Design a rigid leg for a vibrating ant that stands and slips on a smooth desk. Measure outward from the middle of its socket and up from the top of the 3 mm plate that holds it. The socket is 3.3 mm along the leg and 3.1 mm across, and goes right through. A circuit board lies 3.5 mm below the plate, held to it by four M3 screws with finger-tight nuts, and both end up to 8 mm out. The sole must stand 34 mm out and 24.6 mm down. At worst one foot takes 0.6 N upward. Pupils will also knock legs sideways, and a school must be able to replace one without glue. It should look like an insect's leg, with a high knee and a bright colour. Each kit takes four, which makes 12,000 a year; there is no money for moulds.

With no mould to pay for, a flat profile cut by laser from 3 mm red acrylic gives the insect shape at no extra cost. Such sheet can be several tenths of a millimetre too thick for the 3.1 mm socket, so each sheet is gauged and is cut only if it lies within 0.1 mm of 3 mm.

The root is a flat block 3.5 mm high that fills the space between plate and board, so the leg is trapped without glue. Its peg is 3.34 mm long for a light push fit, 2.9 mm high to stay below the plate's top, and has 0.3 mm lead-in chamfers. The top edge stays level until 8.2 mm out, then rises clear of the plate to the knee.

The thigh is about 2 mm deep. The foot's load gives 0.6 N x 22 mm / (3 x 2² / 6 mm³) = 7 MPa, against about 70 for acrylic. A sideways knock twists the thigh and is the weak case: I estimate 5 to 7 N at the foot breaks it.

The notch below the shin has a 1.5 mm radius, since a sharp corner would start a crack. The toe is rounded to 0.4 mm so that it slides.

CAD program (build123d, mm):

```python
"""Leg, lying flat as in the sheet: x runs outward from the socket's middle, y up from the plate's top, and z through the sheet from its middle."""

from build123d import *

SHEET = 3  # red acrylic
GAP = 3.5  # plate to board: the height of the limbs' roots, which are the spacers
SOCKET_L = 3.3
PUSH_FIT = 0.04  # the peg is so much longer than its socket; leg and plate are cut from one panel
PEG = SOCKET_L + PUSH_FIT
PEG_H = 2.9  # ends just under the plate's top
PEG_LEAD = 0.3  # lead-in chamfer
TIP_R = 0.2  # the spur at the shank's upper end is blunted
NOTCH_R = 1.5  # in the notch above each shank
ROOT_TOP, ROOT_BOTTOM = -SHEET, -SHEET - GAP
HIP_TOP, HIP_BOTTOM = 8.2, 7.5  # where a leg leaves its root
TOE_R = 0.4
KNEE_TURN = (0.6, -0.8)  # the way the outline runs over a knee
LEG_THIGH_TOP = [(10.5, -2.2), (14.3, 1.7), (17.8, 5.5), (21.3, 9.4), (22.9, 10.4)]
LEG_KNEE = (24.2, 9.9)
LEG_SHIN_BULGE, LEG_NOTCH = (26.5, 1.8), (27, -6.4)
LEG_SHANK_OUT = [(29.6, -10.5), (31.7, -14.7), (33.5, -19.6)]
LEG_TOE = (34, -24.2)  # middle of the toe's round
LEG_HEEL, LEG_BARB = (33.1, -22.2), (32.3, -21.6)
LEG_SHANK_IN = [(31.1, -17.8), (29.4, -13.6), (27.4, -10.2), (25.4, -8.2)]
LEG_SPUR, LEG_WAIST = (24, -8.3), (24.3, -6.6)
LEG_CALF, LEG_HOLLOW = (23.5, -1.5), (23.7, 3.7)
LEG_THIGH_UNDER = [(23.4, 5.7), (22.4, 6.9), (20.9, 6), (18, 2.7), (15, -0.7), (12, -3.6), (9.8, -5.6)]
UNDERSIDE = Plane.XY.offset(-SHEET / 2)  # of a piece that stands on edge, as it lies in the sheet


def corners(sketch, *points):
    """The sketch's corners at these points."""
    return [sketch.vertices().sort_by_distance(point)[0] for point in points]


def root_points(lower_end, upper_end):
    """A limb's root, from its lower end round the peg to its upper end."""
    # it lies flat between plate and board, and is the peg's shoulder
    half, tip = PEG / 2, ROOT_TOP + PEG_H
    crown = [(-half, tip - PEG_LEAD), (PEG_LEAD - half, tip), (half - PEG_LEAD, tip), (half, tip - PEG_LEAD)]
    return [(lower_end, ROOT_BOTTOM), (-half, ROOT_BOTTOM), *crown, (half, ROOT_TOP), (upper_end, ROOT_TOP)]


def toe_points(middle):
    """Outer side, sole and inner side of a toe's round."""
    x, z = middle
    return (x + TOE_R, z), (x, z - TOE_R), (x - TOE_R, z)


root = root_points(HIP_BOTTOM, HIP_TOP)
toe_out, sole, toe_in = toe_points(LEG_TOE)
with BuildPart() as leg:
    with BuildSketch(UNDERSIDE) as face:
        with BuildLine():
            Polyline(*root)
            Spline(root[-1], *LEG_THIGH_TOP, LEG_KNEE, tangents=((1, 0), KNEE_TURN), tangent_scalars=(1, 1))
            ThreePointArc(LEG_KNEE, LEG_SHIN_BULGE, LEG_NOTCH)
            Spline(LEG_NOTCH, *LEG_SHANK_OUT, toe_out)
            ThreePointArc(toe_out, sole, toe_in)
            Polyline(toe_in, LEG_HEEL, LEG_BARB)
            Spline(LEG_BARB, *LEG_SHANK_IN, LEG_SPUR)
            Line(LEG_SPUR, LEG_WAIST)
            ThreePointArc(LEG_WAIST, LEG_CALF, LEG_HOLLOW)
            Spline(LEG_HOLLOW, *LEG_THIGH_UNDER, root[0], tangents=((0, 1), (-1, 0)), tangent_scalars=(1, 1))
        make_face()
        fillet(corners(face, LEG_NOTCH), NOTCH_R)
        fillet(corners(face, LEG_SPUR), TIP_R)
    extrude(amount=SHEET, dir=(0, 0, 1))

result = leg.part
```
